- The top plate of a school robot base, on which users mount boards and loads.
- Datum: plate centre, underside; x toward the battery end.
- Posts threaded M3 at (-59, ±21.5) and (0, ±43).
- Side walls below, from y ±49 to ±51 and 138 long, stop 0.3 short of the plate.
- Battery holder, 57.5 x 78.3, centred at x 42, with M3 screws at (42, ±15.3).
- Standard servo: opening 40.5 x 21, screws 48 x 10 apart. Motors lie 2 below the underside at x -36 to -21, beyond y ±5; spacers under the servo are accepted.
- Motor plugs lie below, near the centre, and are pulled up by their leads.
- Boards of unknown pattern on M2.5 screws. Gearboxes lie 0.5 below the underside at x ±12 to ±61, beyond y ±30.
- Tyres rise past the plate beyond y ±54.5.
- Load: 20 N anywhere. Indoor use.
- Yearly need: 3,000.

A flat plate with many openings suits laser cutting: every slot comes from one program, without a tool. I use 2 mm 5052-H32, 138 × 102 mm, to match the walls below.

Unknown boards need adjustable fixing, so forty slots of 12.6 × 3 mm run lengthwise at 6.6 mm pitch. Those over the gearboxes take no nut, nor do those over the motors, where 2 mm is the bare height of an M2.5 nut. With the rear ones under the battery holder, that leaves boards the twenty slots at x ±12, most of them only in part. Two cross slots at mid-length hold the rear post screws at their outer ends and serve boards along the rest.

The servo opening lies lengthwise at x −14.4. Its rear screws then fall 3.6 mm ahead of the battery holder, and the plugs can be drawn up through it. The motors beneath mean that the servo stands on spacers.

The weak section is at x = 0, where slots and opening leave 22.2 mm of metal. With 20 N on the rear edge, 20 × 69/(22.2 × 2²/6) = 93 MPa, below yield even before the plate touches the walls.

The model, in CadQuery:

```python
"""Deck."""

import cadquery as cq

FRAME_L = 138
FRAME_W = 102
SHEET = 2
CORNER_R = 1
CUT_R = 0.5  # corners of the window
M3_CLEAR = 3.2
FRAME_HOLE = 3.4
FRONT_POSTS = [(-59, side * 21.5) for side in (-1, 1)]
REAR_POSTS = [(0, side * 43) for side in (-1, 1)]
SLOT_W = 3
BANK_L = 12.6
BANK_X = (-28, -12, 12, 28)  # the last bank lies under the holder
BANK_ROWS = 5
BANK_Y = 16.5  # first row
BANK_PITCH = 6.6
CROSS_SLOT_Y = (16.8, REAR_POSTS[1][1])  # centres of its ends
WINDOW_X = -14.4  # seat of a standard servo: body 40.5 x 21, screws 48 x 10
WINDOW = (40.5, 21)
WINDOW_NOTCH = (44.5, 7)
SERVO_HOLES = (48, 10)
SMALL_HOLE = 2.8
HORN_X = -51.5  # pattern for a servo's cross horn
HORN_D = 7.8
HORN_SLOT = (5, 2.8)
HORN_SLOT_R = 8
CORNER_SLOTS = [(56.5, 39), (50.7, 34)]
CORNER_SLOT_L = 13.5
CORNER_HOLES = [(50.7, 44.5, SMALL_HOLE), (45.7, 42, SMALL_HOLE), (56.5, 29, SMALL_HOLE), (53.5, 25, 2.2), (38, 25, 2.2)]
DIAGONAL_AT = (44.5, 27)
DIAGONAL_L = 21.5
DIAGONAL_ANGLE = 120
HOLDER_X = 42
CELLS = 5
CELL_PITCH = 15.3
BAYS = [(k - (CELLS - 1) / 2) * CELL_PITCH for k in range(CELLS)]
HOLDER_SCREWS = [(0, BAYS[1]), (0, BAYS[3])]


def bank_places(rows):
    return [(x, side * (BANK_Y + row * BANK_PITCH)) for x in BANK_X for side in (-1, 1) for row in range(rows)]


def horn_pattern():
    return (
        cq.Workplane("XY")
        .circle(HORN_D / 2)
        .extrude(SHEET)
        .polarArray(HORN_SLOT_R, 0, 360, 4)
        .slot2D(*HORN_SLOT)
        .extrude(SHEET)
    )


corner = (
    cq.Workplane("XY")
    .pushPoints(CORNER_SLOTS)
    .slot2D(CORNER_SLOT_L, SLOT_W, 90)
    .extrude(SHEET)
    .pushPoints([DIAGONAL_AT])
    .slot2D(DIAGONAL_L, SLOT_W, DIAGONAL_ANGLE)
    .extrude(SHEET)
)
for x, y, d in CORNER_HOLES:
    corner = corner.pushPoints([(x, y)]).circle(d / 2).extrude(SHEET)
corner = corner.mirror("XZ", union=True).mirror("YZ", union=True)

window = (
    cq.Workplane("XY")
    .rect(*WINDOW)
    .extrude(SHEET)
    .pushPoints([(0, 0)])
    .rect(*WINDOW_NOTCH)
    .extrude(SHEET)
    .edges("|Z")
    .fillet(CUT_R)
    .rarray(*SERVO_HOLES, 2, 2)
    .circle(SMALL_HOLE / 2)
    .extrude(SHEET)
)

deck = (
    cq.Workplane("XY")
    .box(FRAME_L, FRAME_W, SHEET, centered=(True, True, False))
    .edges("|Z")
    .fillet(CORNER_R)
    .cut(corner)
    .cut(window.translate((WINDOW_X, 0, 0)))
    .cut(horn_pattern().translate((HORN_X, 0, 0)))
    .pushPoints(bank_places(BANK_ROWS))
    .slot2D(BANK_L, SLOT_W)
    .cutBlind(SHEET)
    .pushPoints([(0, side * sum(CROSS_SLOT_Y) / 2) for side in (-1, 1)])
    .slot2D(CROSS_SLOT_Y[1] - CROSS_SLOT_Y[0] + M3_CLEAR, M3_CLEAR, 90)
    .cutBlind(SHEET)
    .pushPoints(FRONT_POSTS + [(HOLDER_X + x, y) for x, y in HOLDER_SCREWS])
    .circle(FRAME_HOLE / 2)
    .cutBlind(SHEET)
)

result = deck
```
